- Leads cooling water round a hot pedestal hub, in at one port and out at the other. 4 bar.
- Datum: hub axis; Z 0 is the plane of the lift's joints; −X is the front.
- Hub: 55.96 mm diameter from Z 6 to 25.7, with a 64 mm shoulder above. It is pushed in from the top.
- Carrier below: seat at Z 15.5, 63 mm radius. Its recess, floor at Z 7.5, has a 39 mm radius and runs out to the front 64 mm wide.
- Four M5 screws come up through the carrier at radius 55 mm, ±48° and ±132°, reaching Z 23.5.
- Tube flange on the front at X −61: 50 × 14 mm, centred at Z 17, with 5 mm water holes at Y ±10 and M3 screws at Y ±20.5 reaching 6.5 mm in.
- Sealing must allow the hub to be removed.
- 400 a year.

Water has to touch the hub and stay sealed when the hub is refitted, so the channel opens into the bore between two O-rings. The part is milled from 6061-T6. Underside, bore, channel and grooves share one set-up.

The channel is 5 mm high and 6 mm deep: 30 mm² against 16 mm² in each 4.5 mm port. It stops either side of the front, leaving a dam nearly 8 mm wide at the hub, so the water must go the long way round.

The grooves, at Z 12 and 22, are 1.15 mm deep for 1.5 mm cord, a squeeze of about 22%. Both seal on one diameter, so pressure does not lift the hub.

Grooves, channel and lands need 16 mm of bore. The plate above the carrier gives 10 mm and a boss in the recess the other 6 mm. The boss runs forward 52 mm wide to back the tube flange. Face grooves round the ports take two more O-rings.

The part in CadQuery (millimetres):

```python
"""Collar."""

from math import asin, atan2, cos, degrees, hypot, radians, sin
import cadquery as cq

PITCH = {2: 0.4, 2.5: 0.45, 3: 0.5, 4: 0.7, 5: 0.8}
TAP_DRILL = {2.5: 2.05, 3: 2.5, 4: 3.3, 5: 4.2}
LEAD_IN = 0.3
BODY_R = 63
CARRIER_TOP = 15.5
COLLAR_BOLT_R = 55
COLLAR_BOLT_ANGLES = (48, -48, 132, -132)
COLLAR_T, COLLAR_FRONT, COLLAR_FACE_W = 10, -61, 62
COLLAR_TOP = CARRIER_TOP + COLLAR_T
COLLAR_FOOT, COLLAR_SPIGOT_R, COLLAR_BOSS_W, COLLAR_BOSS_R = 9.5, 38, 52, 9
WATER_Z, WATER_D, WATER_DEPTH, WATER_END_R, DAM_ANGLE = 17, 5, 6, 12.5, 33
PORT_D, PORT_DEPTH = 4.5, 34
HUB_SPIGOT_D = 56
CORD, SEAL_DEPTH, SEAL_W, SEAL_ZS, PORT_SEAL_D = 1.5, 1.15, 2, (12, 22), 6
FLANGE_BOLT_Y = 20.5
FLANGE_THREAD = 8
TUBE_Y = 10


def polar(radius, angle):
    return radius * cos(radians(angle)), radius * sin(radians(angle))


def drilled_depth(size, thread):
    return thread + 2 * PITCH[size]


COLLAR_BOLTS = [polar(COLLAR_BOLT_R, angle) for angle in COLLAR_BOLT_ANGLES]


def collar_plate():
    """The round body drawn out to a flat front with 1 mm corners."""
    x, y = COLLAR_FRONT + 1, COLLAR_FACE_W / 2 - 1
    side = degrees(atan2(y, x) + asin((BODY_R - 1) / hypot(x, y))) - 90
    body_x, body_y = polar(BODY_R, side)
    start_x, start_y = polar(1, side)
    mid_x, mid_y = polar(1, (side + 180) / 2)
    return (
        cq.Workplane("XY", origin=(0, 0, CARRIER_TOP))
        .moveTo(body_x, -body_y)
        .threePointArc((BODY_R, 0), (body_x, body_y))
        .lineTo(x + start_x, y + start_y)
        .threePointArc((x + mid_x, y + mid_y), (COLLAR_FRONT, y))
        .lineTo(COLLAR_FRONT, -y)
        .threePointArc((x + mid_x, -y - mid_y), (x + start_x, -y - start_y))
        .close()
        .extrude(COLLAR_T)
    )


def collar_spigot():
    height = CARRIER_TOP - COLLAR_FOOT
    boss = cq.Workplane("XY", origin=(COLLAR_FRONT, 0, COLLAR_FOOT)).box(
        -COLLAR_FRONT, COLLAR_BOSS_W, height, centered=(False, True, False)
    )
    return (
        cq.Workplane("XY", origin=(0, 0, COLLAR_FOOT))
        .circle(COLLAR_SPIGOT_R)
        .extrude(height)
        .union(boss)
        .edges("|Z")
        .filter(lambda e: COLLAR_FRONT + 1 < e.Center().x < 0)
        .fillet(COLLAR_BOSS_R)
    )


def water_way():
    """A channel round the hub, with a dam between the two ports."""
    outer = HUB_SPIGOT_D / 2 + WATER_DEPTH
    end = 180 - DAM_ANGLE
    x, y = polar(outer - WATER_END_R, end)
    outer_x, outer_y = polar(outer, end)
    mid_x, mid_y = polar(WATER_END_R, end + 45)
    tip_x, tip_y = polar(WATER_END_R, end + 90)
    return (
        cq.Workplane("XY", origin=(0, 0, WATER_Z))
        .moveTo(outer_x, -outer_y)
        .threePointArc((outer, 0), (outer_x, outer_y))
        .threePointArc((x + mid_x, y + mid_y), (x + tip_x, y + tip_y))
        .lineTo(x + tip_x, -y - tip_y)
        .threePointArc((x + mid_x, -y - mid_y), (outer_x, -outer_y))
        .close()
        .extrude(WATER_D / 2, both=True)
    )


# Body and hub bore with its lead-in
collar = (
    collar_plate()
    .union(collar_spigot())
    .faces(">Z")
    .workplane(origin=(0, 0, COLLAR_TOP))
    .hole(HUB_SPIGOT_D)
    .faces(">Z")
    .edges(cq.selectors.RadiusNthSelector(1))
    .chamfer(LEAD_IN)
)

# Water channel and the seal grooves on either side of it
collar = collar.cut(water_way())
for z in SEAL_ZS:
    collar = collar.cut(
        cq.Workplane("XY", origin=(0, 0, z - SEAL_W / 2))
        .circle(HUB_SPIGOT_D / 2 + SEAL_DEPTH)
        .extrude(SEAL_W)
    )

# Water ports and tapped flange holes in the front
collar = (
    collar.faces("<X")
    .workplane(origin=(COLLAR_FRONT, 0, WATER_Z))
    .pushPoints([(-TUBE_Y, 0), (TUBE_Y, 0)])
    .cboreHole(PORT_D, PORT_SEAL_D + 2 * CORD, SEAL_DEPTH, PORT_DEPTH)
    .faces("<X")
    .workplane(origin=(COLLAR_FRONT, 0, WATER_Z))
    .pushPoints([(-FLANGE_BOLT_Y, 0), (FLANGE_BOLT_Y, 0)])
    .cboreHole(TAP_DRILL[3], 3, FLANGE_THREAD, drilled_depth(3, FLANGE_THREAD))
)

# Collar bolts
collar = (
    collar.faces(">Z")
    .workplane(origin=(0, 0, COLLAR_TOP))
    .pushPoints(COLLAR_BOLTS)
    .hole(5)
)

result = collar
```
